A synchronous pond pump starts in either direction and can't start under load, so its impeller must idle on the rotor for at least 230° before it is driven, then deliver 2,500 l/h and about 2 m of head at shut-off, at 3,000 rpm. Taking the rotor's shoulder as z = 0, an 8 mm journal rises 6.3 mm to a 9.5 mm retaining flange; below the shoulder runs a neck of 10.8 mm with one dog, 3.8 mm wide and 7.3 mm in reach, and the round chamber has a 25 mm radius, its floor at z = -9.9 and the inlet's lip no lower than z = 6. It runs in gritty pond water, takes up to 0.11 N m, and is made 20,000 times a year.

Head sets the diameter. At 40 mm the tips move at π × 0.04 × 50 = 6.3 m/s, and v²/2g is 2 m. Since the direction is left to chance, the six blades are straight and radial; curved ones would work only one way.

The hub hangs over the rotor's neck like a cup, 8 mm deep with a 15.6 mm bore, so the dog turns inside it. A 70° sector in the cup is the stop. With the dog's own width, that leaves about 255° of free run.

The web and boss above make a 6 mm long bearing on the journal, with a bore of 8.25 mm. That is 0.3 mm shorter than the journal, so the retaining flange doesn't pinch it. The hub's foot clears the chamber's floor by 2 mm.

Acetal slides well on the journal and withstands the knock at each start. The shape draws straight along the axis, so a two-part injection mould makes it without slides.

The model, in build123d:

```python
"""Impeller. Here z = 0 is the hub's foot; the rotor's shoulder meets the web's underside at z = 8."""

import functools
import math
from build123d import *

DRAFT = 1
FINE_DRAFT = 0.6  # sliding faces, ribs and cores
PLAY = 0.25  # on the diameter, between bore and journal


def lean(depth, angle=DRAFT):
    """How far a drafted face moves in over that depth."""
    return depth * math.tan(math.radians(angle))


ROTOR_NECK_D = 10.8
JOURNAL_D = 8
SECTOR = 70
IMPELLER_D, IMPELLER_H, BLADES, BLADE_T = 40, 14, 6, 2.2
HUB_D, HUB_BORE, HUB_DEPTH, WEB_T, BOSS_D = 19, 15.6, 8, 2.4, 12
UP = (Align.CENTER, Align.CENTER, Align.MIN)


def outline(*corners, on=Plane.XZ):
    """A closed sketch through its corners; a third number rounds that corner."""
    with BuildSketch(on) as sketch:
        Polygon(*[corner[:2] for corner in corners], align=None)
        for a, b, *radius in corners:
            if radius:
                fillet(sketch.vertices().sort_by_distance((a, b, 0))[0], radius[0])
    return sketch.sketch


def pad(x, y, z, length, width, radius=0):
    """A level rectangle about that point."""
    with BuildSketch(Plane(origin=(x, y, z))) as sketch:
        RectangleRounded(length, width, radius) if radius else Rectangle(length, width)
    return sketch.sketch


def polar(radius, angle):
    return radius * math.cos(math.radians(angle)), radius * math.sin(math.radians(angle))


@functools.cache
def make_impeller():  # straight blades, since the motor starts either way
    web = HUB_DEPTH + WEB_T
    with BuildPart() as impeller:
        revolve(outline((0, 0), (HUB_D / 2, 0), (HUB_D / 2 - lean(web, FINE_DRAFT), web, 1.5), (BOSS_D / 2, web), (BOSS_D / 2 - 0.1, IMPELLER_H), (0, IMPELLER_H)), Axis.Z)
        for k in range(BLADES // 2):
            extrude(pad(0, 0, 0, IMPELLER_D, BLADE_T).rotate(Axis.Z, k * 360 / BLADES), IMPELLER_H - 1.5, taper=FINE_DRAFT)
        Cone(HUB_BORE / 2 + lean(HUB_DEPTH, FINE_DRAFT), HUB_BORE / 2, HUB_DEPTH, align=UP, mode=Mode.SUBTRACT)
        Hole((JOURNAL_D + PLAY) / 2)
        # The sector that the rotor's dog meets after its free run
        with BuildSketch(Plane.XY.offset(HUB_DEPTH)) as sector:
            Circle(HUB_BORE / 2 + 0.8)
            Circle(ROTOR_NECK_D / 2 + 0.2, mode=Mode.SUBTRACT)
            Polygon((0, 0), polar(HUB_D, -SECTOR / 2), polar(HUB_D, SECTOR / 2), align=None, mode=Mode.INTERSECT)
        extrude(sector.sketch, 1 - HUB_DEPTH, dir=(0, 0, 1), taper=FINE_DRAFT)
    return impeller.part


result = make_impeller()
```
